- One of four feet under a 0.77 kg benchtop centrifuge.
- Must grip a smooth bench, so that a push of 4 N on the machine's front, sloping 16 degrees downward, does not slide it, and must give softly under vibration at 100 Hz.
- Fits a plain 5 mm hole in a plastic floor 2 mm thick, and holds the floor's underside 1.5 mm above the bench.
- Above the floor there is 6 mm of free height.
- Goes in by hand from below and stays in when the machine is lifted or dragged.
- Bench wiped with soap and 70% ethanol, 5 to 40 °C.
- 80,000 a year.

With only 1.5 mm of height, a solid pad would be nearly rigid. So the foot is a shallow cup: it stands on a ring from 9.4 to 11.4 mm in diameter, while the floor bears on a shoulder only 8 mm across. The load bends the rubber between the two instead of squashing it. I expect about 13 N/mm, to be measured; a quarter of the weight, 1.9 N, then sinks it by 0.15 mm of the cup's 0.6 mm.

The material is natural rubber of 40 Shore A, for grip. A 5 mm stem fills the hole, and a tapered barb, 6.2 mm at its widest, snaps out above the floor. A 2.4 mm bore up the stem lets the barb fold as it is pushed through. Compression moulding copes with the barb, which strips out of the mould.

CAD program (CadQuery, mm):

```python
"""Foot."""

import cadquery as cq

WALL = 2
BASE_Z = 1.5
FOOT_D, FOOT_HOLE, FOOT_RIM, FOOT_CUP = 12, 5, 1, 0.6
FLOOR_Z = BASE_Z + WALL


def make_foot():
    """A barbed cup. It stands on a ring outside the shoulder that carries the base, and so gives softly."""
    stem, rim = FOOT_HOLE / 2, FOOT_D / 2
    return (
        cq.Workplane("XZ")
        .polyline([
            (rim - 0.3, 0), (rim, FOOT_RIM), (rim - 2, BASE_Z), (stem, BASE_Z), (stem, FLOOR_Z),
            (stem + 0.6, FLOOR_Z), (stem + 0.6, FLOOR_Z + 0.5), (stem - 0.5, FLOOR_Z + 2.5), (0, FLOOR_Z + 2.5),
            (0, FLOOR_Z + 0.5), (1.2, FLOOR_Z + 0.5), (1.2, FOOT_CUP), (rim - 1.7, FOOT_CUP), (rim - 1.3, 0),
        ])
        .close()
        .revolve(360, (0, 0, 0), (0, 1, 0))
    )


result = make_foot()
```
